- Front housing of a swivelling touchscreen.
- Datum: middle of the pivot axis; x outward, y back, z along the axis.
- Two fixed lugs, 32 mm across, hold it at |z| = 39 to 69. It swings 90° each way between them.
- Above: a 12 mm sleeve reaches down to z = 28, with the wires inside.
- Below: an M6 screw and lock nut (ISO 7040, up to 8 mm high) pull the housing onto a 1 mm friction washer at z = -38 with 540 N.
- Display: 136 x 108 x 10 mm, visible area 115 x 92 mm, pressed forward by posts on the back cover.
- Back cover: 3 mm thick, 176 x 131 mm, screws of 2.9 mm at x = 27 and 194, z = ±61.
- Touch: 5 N anywhere on the screen. Wiped with ethanol.
- 200 a year, without money for a mould.

Without a mould, nylon powder printing is the way to make a hollow hinge and a thin box in one piece. I use PA12 with 3 mm walls, painted for wiping.

The box is 183 x 138 x 32 mm and starts 19 mm from the axis, 3 mm clear of the lugs. A 76 mm high knuckle reaches between them. It is hollow, so the wires run from the sleeve's 12.3 mm hole straight into the box, and the open back lets loose powder out.

At the bottom, the M6 nut sits in a slot 10.3 mm wide that stops it turning. The slot is 8.5 mm high, with its top at z = -21.5, because the lock nut may be 8 mm high: a slot of 7.5 mm would be up to 0.5 mm too low, and the nut would jam at its mouth. Between the slot and the wires' hollow 1.5 mm of nylon is left, which is enough, as the screw pulls the nut away from it.

The nut bears on 8 mm of nylon, with a round face that may be only 8.9 mm across: 540 N over about 31 mm² is 17 MPa. PA12 yields at some 45 MPa, so it holds, though it will creep a little.

The window is 116 x 93 mm. Behind it, a 5 mm high rib frames the display with 0.4 mm of play all round. Four corner bosses have 2.3 mm pilot holes for the cover's self-tapping screws.

CAD program (CadQuery, mm):

```python
"""Pod shell."""

import cadquery as cq

POD_L, POD_H, POD_T, POD_WALL, POD_NOTCH, LUG_H, POD_GAP = 202, 138, 32, 3, 19, 30, 1
POD_KNUCKLE = POD_H / 2 - LUG_H - POD_GAP
SCREEN_X, SCREEN_W, SCREEN_H = 115, 116, 93
DISPLAY_W = 136
DISPLAY_H = 108
SLEEVE_D = 12
SLEEVE_L = 19


def block(x0, x1, y0, y1, z0, z1):
    return cq.Workplane("XY", origin=(x0, y0, z0)).box(x1 - x0, y1 - y0, z1 - z0, centered=False)


def pod_fix(y):
    """The four corner screw places, on a plane at height y that faces into the pod."""
    return cq.Workplane("XZ", origin=((POD_NOTCH + POD_L) / 2, y, 0)).rarray(
        POD_L - POD_NOTCH - 16, POD_H - 16, 2, 2
    )


t, h, w = POD_T / 2, POD_H / 2, POD_WALL

body = block(POD_NOTCH, POD_L, -t, t, -h, h).edges().fillet(2)
body = body.union(block(0, POD_NOTCH + w, -t, t, -POD_KNUCKLE, POD_KNUCKLE))
body = body.union(cq.Workplane("XY").circle(t).extrude(POD_KNUCKLE, both=True))
body = body.cut(block(POD_NOTCH + w, POD_L - w, w - t, t, w - h, h - w))

# corner bosses
body = body.union(pod_fix(t - w).rect(10, 10).extrude(POD_T - 2 * w))
body = body.cut(pod_fix(t).circle(2.3 / 2).extrude(13))

# fence round the display
fence = (
    cq.Workplane("XZ", origin=(SCREEN_X, w - t + 5, 0))
    .rect(DISPLAY_W + 5, DISPLAY_H + 5)
    .rect(DISPLAY_W + 0.8, DISPLAY_H + 0.8)
    .extrude(5)
)
body = body.union(fence)
body = body.cut(cq.Workplane("XY", origin=(SCREEN_X, w / 2 - t, 0)).box(SCREEN_W, w, SCREEN_H))

# the knuckle is hollow for the wires
body = body.cut(block(9, POD_NOTCH + w, w - t, t - w, w - POD_KNUCKLE, POD_KNUCKLE - w))
body = body.cut(
    cq.Workplane("XY", origin=(t, 0, 3))
    .slot2D(2 * t + 2 * (t - w), 2 * (t - w))
    .extrude(POD_KNUCKLE - 15, both=True)
)
body = body.cut(
    cq.Workplane("XY", origin=(0, 0, POD_KNUCKLE)).circle((SLEEVE_D + 0.3) / 2).extrude(-SLEEVE_L)
)

# friction screw and the slot for its lock nut, which may be 8 mm high
body = body.cut(cq.Workplane("XY", origin=(0, 0, -POD_KNUCKLE)).circle(6.3 / 2).extrude(24))
body = body.cut(block(-6, POD_NOTCH + w, -5.15, 5.15, 8 - POD_KNUCKLE, 16.5 - POD_KNUCKLE))

result = body
```
